On a rotating work table, a fixed pusher below opens a spring clamp above. This part carries the push between them.

Heights are from the top of its guide block, on the part's axis:
- Two bushes, bore 10.04 mm, at 0 to -16 and -34 to -50.
- Block's underside at -67, with a recess 18 mm wide and 15 deep from below.
- Above the block, a 17 mm hole surrounds the part.
- Clamp lever: flat underside at +13 when shut. Leave at least 3 mm free below it; lift it at least 9 mm. It tilts as it rises.
- Pusher: a flat 13 mm screw head with a 6 mm hexagon socket, at -82, rising 20 mm. Leave at least 5 mm, as the table carries the part across it.
- The part must not fall out, nor rise much over 15 mm.
- 35 N per stroke, 100 N if jammed; 600,000 strokes a year.
- Number needed: 120 a year.

Strength is no issue: 100 N on the 8 mm neck of the clip groove is 2 MPa. Wear is, so I turn the rod from 42CrMo4, induction harden the head where the tilting lever slides on it, and grind the shank to 9.98 mm. That leaves 0.06 mm in the bushes.

Hardening alone doesn't cure the wear: on a flat head the lever, tilted about 10° at full lift, would ride on the edge of the flat, 7 mm off the axis, which would dig into it. So I crown the top to a 30 mm radius with its peak at +9; the lever then bears at most about 5 mm off the axis, inside the rim.

The head is 15 mm wide and 9 high. It stops the rod from dropping through and leaves 4 mm under the lever. The shank ends at -76, 6 mm over the pusher. So the rod rises 14 mm and lifts the lever 10.

A groove at the block's underside takes a retaining clip, which meets the recess's floor after about 15 mm.

The end face is 9 mm across, wider than the socket's 6.9 mm corners, so it lands on solid metal. A centre hole there serves the tailstock, and a 9.4 mm relief under the head lets the grinding wheel run out.

The part in build123d (millimetres):

```python
"""Push rod."""

from build123d import *

ROD_D = 10
ROD_L = 76
ROD_HEAD = (15, 9)
GUIDE_H = 67


def outline(corners, plane=Plane.XY):
    """A polygon; a corner's third number is its radius."""
    with BuildSketch(plane) as sketch:
        Polygon(*[c[:2] for c in corners], align=None)
        for x, y, radius in (c for c in corners if len(c) == 3):
            fillet(sketch.vertices().sort_by_distance((x, y, 0))[0], radius)
    return sketch.sketch


def turned(steps, axis=Axis.Z, mode=Mode.ADD):
    """Revolves (diameter, place along the axis) points."""
    corners = [(d / 2, h) if axis == Axis.Z else (h, d / 2) for d, h in steps]
    revolve(outline(corners, Plane.XZ), axis, mode=mode)


def ring_of(bore_d, outer_d, z0, z1):
    return [(bore_d, z0), (outer_d, z0), (outer_d, z1), (bore_d, z1)]


ROD_GROOVE = (8, -GUIDE_H - 1.3, -GUIDE_H)  # for a DIN 6799 clip, which ends the lift
ROD_RELIEF, CENTRE_HOLE = (9.4, -2, 0), (2.5, 2.2)  # the grinding wheel runs out in the relief
ROD_CROWN = 30  # radius of the head's top, which keeps the tilted lever off the rim
# The head starts 1 mm too high; cutting the crown leaves its rim a chamfer of about 0.5
ROD_STEPS = [(ROD_D - 1.02, -ROD_L), (ROD_D - 0.02, 0.5 - ROD_L), (ROD_D - 0.02, 0), (ROD_HEAD[0], 0), (ROD_HEAD[0], ROD_HEAD[1] - 1.3), (ROD_HEAD[0] - 4.6, ROD_HEAD[1] + 1)]

with BuildPart() as p:
    turned([(0, CENTRE_HOLE[1] - ROD_L), (CENTRE_HOLE[0], -ROD_L), *ROD_STEPS, (0, ROD_HEAD[1] + 1)])
    with BuildSketch(Plane.XZ):  # all that lies over the crown
        with Locations((0, ROD_HEAD[1])):
            Rectangle(ROD_HEAD[0], 4, align=(Align.MIN, Align.CENTER))
        with Locations((0, ROD_HEAD[1] - ROD_CROWN)):
            Circle(ROD_CROWN, mode=Mode.SUBTRACT)
    revolve(axis=Axis.Z, mode=Mode.SUBTRACT)
    for d, *ends in (ROD_GROOVE, ROD_RELIEF):
        turned(ring_of(d, ROD_D + 1, *ends), mode=Mode.SUBTRACT)

result = p.part
```
